Inside a battery vehicle, a 100 N gas spring holds up the hood, and this piece carries the spring's lower end above a flat steel deck. The ball stud's axis lies level, 268 mm above the deck and square to the plane in which the spring swings; its ball sits 11 mm from the mounting face, and its M6 shank is 13 mm long and takes a lock nut 7 mm high. The spring rises at 39 degrees from the deck with the hood shut and 53 degrees with it open. At its full length it is also the open hood's only stop, and its line then passes 113 mm from the hood's hinge. It arrives already fixed to the hood, lowered from above; 300 a year, indoors.

The spring's thrust lies in one plane, so a flat plate set in that plane is stiff enough: 5 mm S235, laser-cut, welded upright on the deck and powder-coated. With the lock nut on, the 13 mm shank has room for 6 mm at most.

The level part of the thrust is largest with the hood shut: 100 × cos 39° = 78 N, or about 100 N because the compressed gas pushes harder. At 268 mm that is 27 N m. The foot is 60 mm wide, so this bends it with about 9 MPa, and the ball's offset from the plate adds a few more. The plate tapers to 30 mm at the top, and its foot reaches further out on the side toward which the spring pushes.

The stud's seat is a 6.6 mm slot, open at the top. The stud drops in as the covers come down, and its nut follows with the hood open. The spring pushes downward in both positions, so it holds the stud in the slot. Only a hood that is forced on past its stop pulls the stud upward: 50 N by hand, half a metre from the hinge, makes 25 N m / 0.113 m = 220 N in the spring, about 180 N of it upward. The nut must hold that, so it is tightened to 6 N m. Even if its locking part takes 3 of these, it clamps with 3 N m / (0.2 × 6 mm) = 2.5 kN, and friction of 0.1 on both faces of the plate holds 500 N. The level part of this pull, 220 × cos 53° = 132 N, is more than the thrust's. At 268 mm it bends the foot with 35 N m, so about 12 MPa, and the ball's offset adds some 10 more; S235 yields at 235 MPa.

The model, in CadQuery:

```python
"""Strut post, in the vehicle's coordinates: z points up, the deck's top lies at z = 262 and the ball's centre at (-20, -120, 530)."""

import cadquery as cq

CLEAR = {3: 3.4, 4: 4.5, 5: 5.5, 6: 6.6, 8: 9, 10: 11, 12: 13, 16: 17.5}

DECK_Z = 262
STRUT_X = -20
STRUT_FOOT = (-120, 530)
BALL_H = 11
STRUT_POST_T = 5

(y, z), x, half = STRUT_FOOT, STRUT_X + BALL_H, CLEAR[6] / 2

post = (
    cq.Workplane("YZ", origin=(x, 0, 0))
    .polyline([(y - 34, DECK_Z), (y + 26, DECK_Z), (y + 15, z + 12), (y - 15, z + 12)])
    .close()
    .extrude(STRUT_POST_T)
    .edges("|X")
    .edges(">Z")
    .fillet(4)
)

slot = (
    cq.Workplane("YZ", origin=(x, 0, 0))
    .center(y, z + (20 - half) / 2)
    .slot2D(20 + half, 2 * half, 90)
    .extrude(STRUT_POST_T)
)

result = post.cut(slot)
```
